Design the eye by which a dead 280 kg tracked robot is dragged out. Its tracks may be locked, so on dry ground one eye sees 0.8 × 280 × 9.81 = 2.2 kN, from any direction, sideways included.

It stands square on a 12 mm mild steel plate, to which it is welded. Take the middle of its foot as the datum. The plate's front edge is 40 away along the eye's length, so the foot may reach 35 each way. Crews use hooks and shackle pins up to 20 mm, in jaws 27 wide. Keep the eye within 60 of the plate, or it will catch on kerbs.

It lives outdoors among rubble and is handled with gloves. We need 100 a year.

A sideways pull decides this part, because it bends the eye about its thin direction. I cut it from 12 mm S235, which welds readily to the plate below and slips easily into a 27 mm jaw.

The hole is 24, for a 20 mm pin with play. Its centre stands 24 above the foot in a ring of 48, which leaves 12 mm of metal all round. In a straight pull the two sides carry 2,200 / (2 × 12 × 12) = 8 MPa.

The ring runs down in straight flanks to a foot 60 long. Sideways, the pull runs along the shackle's pin. The shackle cannot swing round to follow it, so the line pulls at the bow, about 70 beyond the hole's centre. The foot then sees 2,200 × (24 + 70) = 207 N m, or 206,800 / (60 × 12² / 6) = 144 MPa, under the steel's 235. The ring is weaker, with only 2 × 12 mm left beside the hole: it sees up to 2,200 × 70 = 154 N m and folds at 235 × 24 × 12² / 4 = 203 N m. It holds, with a third in hand. The toes are rounded to 1. The whole eye is one flat laser-cut outline, 48 high, so it needs no forging die.

CAD program (FreeCAD, mm):

```python
"""Tow eye. x runs along the foot from its middle, y up from the plate; z = 0 is one side face, 6 mm off the foot's middle."""

import math
import FreeCAD as App
import Part
from FreeCAD import Vector

SKID_T = 12
TOW_EYE_FOOT = 60
TOW_EYE_RISE = 24
TOW_EYE_D = 48
TOW_EYE_HOLE = 24


def wrap(circles):
    """The closed line that runs anticlockwise round circles (x, y, r); a negative r is a hollow."""
    following = circles[1:] + circles[:1]
    normals = []
    for (x0, y0, r0), (x1, y1, r1) in zip(circles, following):
        angle = math.atan2(y1 - y0, x1 - x0) - math.acos((r0 - r1) / math.hypot(x1 - x0, y1 - y0))
        normals.append(Vector(math.cos(angle), math.sin(angle), 0))
    edges = []
    for (x0, y0, r0), (x1, y1, r1), before, normal in zip(circles, following, normals[-1:] + normals, normals):
        centre = Vector(x0, y0, 0)
        middle = (before + normal).normalize()
        start = centre + normal * r0
        end = Vector(x1, y1, 0) + normal * r1
        edges.append(Part.Arc(centre + before * r0, centre + middle * r0, start).toShape())
        edges.append(Part.LineSegment(start, end).toShape())
    return Part.Wire(edges)


toe = TOW_EYE_FOOT / 2 - 1
outline = wrap([(-toe, 1, 1), (toe, 1, 1), (0, TOW_EYE_RISE, TOW_EYE_D / 2)])
eye = Part.Face(outline).extrude(Vector(0, 0, SKID_T))
eye = eye.cut(Part.makeCylinder(TOW_EYE_HOLE / 2, SKID_T, Vector(0, TOW_EYE_RISE, 0)))

result = eye
Part.show(result)
```
